Each outer pole of our 12 kV switch needs an earthed crank that moves its blades through an insulating link. The crank is fixed to a 25 mm shaft and swings 70°: from 50° behind upright, closed, to 20° in front of upright, open. The link's 8 mm pin lies 82 mm from the shaft's axis, in a fork with a slot 6.5 mm wide.

Air is the insulation, and we want 120 mm of it between the open crank and the live upper terminal. The terminal's nearest surface is a bend of 18 mm radius, centred 175 mm in front of the shaft's axis and 94 mm above it.

For strength, take a third of the shaft's estimated peak of 310 N·m, which is about 1.26 kN at the pin, square to the arm. It sees 2,000 operations indoors. Plan for 600 pieces a year.

The air gap decides the shape of the free end. With the crank open, its pin stands 28 mm in front of the shaft and 77 above it, 147.9 mm from the centre of the terminal's bend. Less the bend's 18 and a nose radius of 9, that leaves 120.9 mm. A nose 1 mm larger would use up the margin, so it stays at 9, with about 5 mm of steel round the pin.

The rest is a flat lever of 6 mm S355, which runs in the 6.5 mm fork with 0.5 to spare. Laser cutting gives the outline, and the pin hole is reamed to 8.1. The hub has a radius of 19 round a 25.2 bore, so there is a 6.4 mm ring of face for the weld to the shaft.

From hub to nose the sides taper straight. Where the arm leaves the hub it is about 33 mm deep: 1,260 N × 63 mm / (6 × 33² / 6) gives some 70 MPa.

The part in OpenSCAD (millimetres):

```openscad
// Outer crank.

$fn = 96;

PIN_HOLE = 8.1;
SHAFT_HOLE = 25.2;
CRANK_R = 82;
CRANK_T = 6;
CRANK_ANGLE = 230;  // closed, counted from straight down through the front (-y); open, at 160, it stays 120 from the terminal
CRANK_HUB = 19;
CRANK_NOSE = 9;

// The (y, z) of a point at that radius and angle.
function polar(radius, angle) = [-radius * sin(angle), -radius * cos(angle)];

// Two radii joined by their tangents.
module lever_outline(hub, nose, length, angle) {
    hull() {
        circle(r = hub);
        translate(polar(length, angle)) circle(r = nose);
    }
}

module crank() {
    rotate([90, 0, 90])
        linear_extrude(height = CRANK_T, center = true)
            difference() {
                lever_outline(CRANK_HUB, CRANK_NOSE, CRANK_R, CRANK_ANGLE);
                circle(d = SHAFT_HOLE);
                translate(polar(CRANK_R, CRANK_ANGLE)) circle(d = PIN_HOLE);
            }
}

crank();
```
